A slit runs along the top of a 650 mm cylinder barrel, and paper dust must be kept out of it. A moving table lifts the cover locally and lays it down again behind.

- The cover lies in a recess 16.4 mm wide, with its top 0.5 mm below the barrel's ridge.
- Under the table it rises 14 mm over a roller, in a wave about 153 mm long. The tightest bend is 60 mm in radius, and the wave adds 3.4 mm to the path.
- Each end is gripped up to 12 mm beyond the barrel.
- Two rubber strips, 1.5 mm deep, are glued under its long edges. They hook into grooves beside the slit and hold it in the recess.
- Rubber scrapers and plastic shoes slide along it at up to 1,000 mm/s.
- It carries no air pressure, but is bent on every stroke.
- Yearly need: 2,000.

Repeated bending sets the thickness. In spring-hard 301 stainless, 0.15 mm bent to 60 mm radius gives 193,000 x 0.15 / 120 = 240 MPa. Doubling the thickness would double that stress on every stroke.

The band is 16 mm wide, which leaves 0.2 mm on each side of the recess. Strip of this width comes slit from the mill with rounded edges, so the edges don't cut the scrapers. The only work left is to cut it to length and passivate it.

That length is 677 mm: the barrel, 12 mm in each grip and the 3.4 mm taken by the wave. It is left flat, since the bend travels with the table.

The model, in build123d:

```python
"""Dust band. x runs along the barrel from its middle; z is height over the cylinder's underside, with the barrel's ridge at z = 61."""

from collections import namedtuple
from math import cos, radians, sin, sqrt
from build123d import *

LENGTH = 740
HEAD_L = 45
TUBE_END = LENGTH / 2 - HEAD_L
Arch = namedtuple("Arch", "z rise angle")  # a strip's level, and how far and how steeply it rises over the roller
TOE_R, FLANK = 60, 1  # radius at the foot of an arch, and the straight above it
BAND_W, BAND_TOP, BAND_GRIP = 16, 60.5, 12
BAND_T, BAND_EDGE = 0.15, 0.07  # slit strip with rounded edges; it bends to 240 MPa at TOE_R
BAND_ARCH = Arch(BAND_TOP - BAND_T / 2, 14, 20.5)


def crown_radius(arch):
    a = radians(arch.angle)
    return (abs(arch.rise) - FLANK * sin(a)) / (1 - cos(a)) - TOE_R


def crown_z(arch, x, inside=0):
    """Height at x of the arc that lies so far inside a strip's crown."""
    r, sense = crown_radius(arch), arch.rise / abs(arch.rise)
    return arch.z + arch.rise - sense * (r - sqrt((r - inside) ** 2 - x**2))


def toe_x(arch):
    """Where a strip leaves its level."""
    a = radians(arch.angle)
    return (crown_radius(arch) + TOE_R) * sin(a) + FLANK * cos(a)


def strip_path(arch, start, end):
    """A strip's line from x = start to end, arched about x = 0."""
    a, sense = radians(arch.angle), arch.rise / abs(arch.rise)
    crown_x = crown_radius(arch) * sin(a)
    knee_x, knee_z = crown_x + FLANK * cos(a), arch.z + sense * TOE_R * (1 - cos(a))
    toe, shoulder_z = toe_x(arch), crown_z(arch, crown_x)
    with BuildLine(Plane.XZ, mode=Mode.PRIVATE) as path:
        Line((start, arch.z), (-toe, arch.z))
        TangentArc((-toe, arch.z), (-knee_x, knee_z), tangent=(1, 0))
        Line((-knee_x, knee_z), (-crown_x, shoulder_z))
        ThreePointArc((-crown_x, shoulder_z), (0, arch.z + arch.rise), (crown_x, shoulder_z))
        Line((crown_x, shoulder_z), (knee_x, knee_z))
        TangentArc((knee_x, knee_z), (toe, arch.z), tangent=(cos(a), -sense * sin(a)))
        Line((toe, arch.z), (end, arch.z))
    return path.wire()


def cut_length(arch, grip, stretch=0):
    """Length of a strip that, so stretched, passes over the roller and reaches so far beyond each end of the barrel."""
    return round(strip_path(arch, -TUBE_END - grip, TUBE_END + grip).length / (1 + stretch))


# Drawn flat, as cut; fitted, it springs over the roller along BAND_ARCH wherever the table stands
with BuildPart() as band:
    with BuildSketch(Plane.YZ), Locations((0, BAND_ARCH.z)):
        RectangleRounded(BAND_W, BAND_T, BAND_EDGE)
    extrude(amount=cut_length(BAND_ARCH, BAND_GRIP) / 2, both=True)

result = band.part
```
